The battery bay of a small rover needs a cover that one person can swing up by hand. Take the hinge line and the body's centre line as datum. Two 180 mm piano hinges are centred 113 mm to each side; their leaves have three 3.3 mm holes, 60 mm apart, in a row 9.1 mm ahead of the hinge line.

The bay is 372 mm wide and its front edge is 288 mm ahead. A flat rim runs along its sides and front, free for 36 mm at the sides and up to 300 mm ahead. Behind the hinge line a fixed plate carries the hinges; its edge is 1.25 mm from the line. On the centre line the plate is cut out 39 mm wide for a post, whose front is 6 mm behind the hinge line and stops the open lid at 104°. A 0.4 kg wireless router lies on top, centred 144 mm ahead and 138 mm to the right, turned 8° clockwise seen from above. It is fixed from below by two M3 screws 120 mm apart, one ahead of its centre and one behind, which turn with it. Dust should stay out. Only one a year.

With 0.4 kg on top and a rim on three sides to rest on, a flat sheet is enough. I cut it by laser from 1.2 mm 5052 and leave it bare. It weighs about 0.39 kg, so lid and router together lift easily with one hand.

The sheet is 408 mm wide and reaches 298 mm ahead of the hinge line. It overlaps the rim by 18 mm at each side and 10 mm in front, which sheds falling dust, though there is no seal. The rear edge stops 1.25 mm short of the hinge line. Between the hinges this leaves a gap 46 mm wide, 2.5 mm to the fixed plate and 7 mm to the post, and dust would fall through it. So I glue a flap of 1 mm rubber, 45 mm wide and 30 mm long, to the front of the post, just above the plate. Its upper 12 mm are glued, and the rest bends forward over the gap, so that its free end lies 10 mm over the lid. The opening lid folds it up, well below the post's top edge, where the lid stops.

Six 3.3 mm holes take the hinge rivets, and two 3.4 mm holes on the turned line take the router's screws. There is a 4.5 mm hole in each front corner, but these lie over the rim and can't take a knob. The lid lies flat on the rim with a 1.2 mm edge, so without a knob there is nothing to hold but the router. One more 4.5 mm hole, 270 mm ahead and 100 mm to the left, takes a knob with an M4 screw from below. It is 18 mm inside the bay's front edge, so the screw's head clears the rim. Nothing latches the lid; its own weight and the router's hold it down.

CAD program (CadQuery, mm):

```python
"""Front lid. The origin is on the centre line, 6 mm ahead of the hinge line (y = 6); -y is ahead, +x is left, and the underside is at z = 0."""

import cadquery as cq

CLEAR = {3: 3.4, 4: 4.5, 5: 5.5, 6: 6.6}
BODY_W = 444
BODY_L = 650
BODY_Y = 7
SHEET = 1.2
BODY_FRONT = BODY_Y - BODY_L / 2
LID_IN, LID_FRONT, HINGE_Y, LID_GAP = 18, BODY_FRONT + 26, 6, 2.5
LID_SCREW_IN = 28.5
HINGE_X = 113
HINGE_HOLES = (-60, 0, 60)
HINGE_ROW = 9.1
LID_CORNER_HOLE = LID_FRONT + 18
KNOB_AT = (100, HINGE_Y - 270)  # inside the bay's outline, clear of the rim
RIVETS_X = [side * HINGE_X + x for side in (1, -1) for x in HINGE_HOLES]
RIVET_HOLE = 3.3
ROUTER_AT = (-138, -138)
ROUTER_TURN = -8
ROUTER_SCREWS = (-60, 60)
ROUTER_SEAT = cq.Workplane("XY", origin=(*ROUTER_AT, SHEET)).transformed(rotate=(0, 0, ROUTER_TURN))


def lid_sheet(start, end, rivet_y):
    return (
        cq.Workplane("XY")
        .center(0, (start + end) / 2)
        .rect(BODY_W - 2 * LID_IN, end - start)
        .extrude(SHEET)
        .edges("|Z")
        .fillet(2)
        .copyWorkplane(cq.Workplane("XY", origin=(0, 0, SHEET)))
        .pushPoints([(x, rivet_y) for x in RIVETS_X])
        .hole(RIVET_HOLE)
    )


lid = (
    lid_sheet(LID_FRONT, HINGE_Y - LID_GAP / 2, HINGE_Y - HINGE_ROW)  # a rubber flap on the post covers the gap between the hinges
    .copyWorkplane(ROUTER_SEAT)
    .pushPoints([(0, y) for y in ROUTER_SCREWS])
    .hole(CLEAR[3])
    .copyWorkplane(cq.Workplane("XY", origin=(0, 0, SHEET)))
    .pushPoints([(side * (BODY_W / 2 - LID_SCREW_IN), LID_CORNER_HOLE) for side in (1, -1)])
    .hole(CLEAR[4])
    .pushPoints([KNOB_AT])
    .hole(CLEAR[4])  # for the knob's screw
)

result = lid
```
